In a spring-driven load-break switch, one beam carries the three upper insulators and also stops the opening stroke. Sizes are in mm from the middle of its front face.
- It joins two side plates at x = ±232 for good.
- Insulators with feet 76 across stand on its front at x = -200, 0 and 200. Each has an M12 screw from behind, and a pip of 8 mm, 28 from its axis, that keeps it from turning.
- A rubber block, 66 wide, 34 high and 52 deep, sits on the beam, behind the middle insulator. A steel hammer lands on it from behind with an estimated 27 J and presses it in by 12; 13 is the limit.
- A 6 mm plate that backs the main shaft ends at the beam's underside, from x = -24 to -18.
- 2,000 operations; 300 beams a year.

I fold the beam as a channel, open to the back, so that the rubber block sits between its flanges. At 50 mm height and 4 mm thickness there are 42 mm inside for the 34 mm block. The flanges are 40 mm deep. With the block pressed in by 13 mm, the hammer is still 3 mm behind them.

The blow sets the material. If the force rises evenly, 2 × 27 J / 12 mm is 4.5 kN. Over 464 mm, without help from the shaft's plate, that bends the beam with 522 N·m, or about 185 MPa at the middle screw hole. S235 would have little left for a harder blow, so I use S355.

The pips' holes lie level with the 12.5 mm screw holes, because 28 mm up or down would miss the beam. Those of the outer insulators point inward; outward they would break through the beam's ends.

It is laser-cut, folded, and powder coated with the switch frame.

The model, in CadQuery:

```python
"""Upper cross beam."""

import cadquery as cq

SWITCH_X, POLE_PITCH = -31, 200
POLE_X = [SWITCH_X + k * POLE_PITCH for k in (-1, 0, 1)]
WEB_X = 232
BEAM_H, BEAM_D, BEAM_T = 50, 40, 4
PIP_R = 28
PIP_HOLE = 8.3
FOOT_HOLE = 12.5
PIP_SIDES = (1, 1, -1)  # by pole


def channel(high, deep, length, thick):
    """A folded beam along x, its face on y = 0 and its flanges to the back."""
    outside = (
        cq.Workplane("XY")
        .box(length, deep, high, centered=(True, False, True))
        .edges("|X and <Y")
        .fillet(2 * thick)
    )
    inside = (
        cq.Workplane("XY")
        .box(length, deep - thick, high - 2 * thick, centered=(True, False, True))
        .edges("|X and <Y")
        .fillet(thick)
        .translate((0, thick, 0))
    )
    return outside.cut(inside)


def insulator_seats(points, sides, depth):
    """The holes for each insulator's screw, and for its pip on that side."""
    pips = [(x + side * PIP_R, y) for (x, y), side in zip(points, sides)]
    return (
        cq.Workplane("XZ")
        .pushPoints(points)
        .circle(FOOT_HOLE / 2)
        .pushPoints(pips)
        .circle(PIP_HOLE / 2)
        .extrude(-depth)
    )


beam = channel(BEAM_H, BEAM_D, 2 * WEB_X, BEAM_T)
seats = insulator_seats([(x - SWITCH_X, 0) for x in POLE_X], PIP_SIDES, BEAM_T)

result = beam.cut(seats)
```
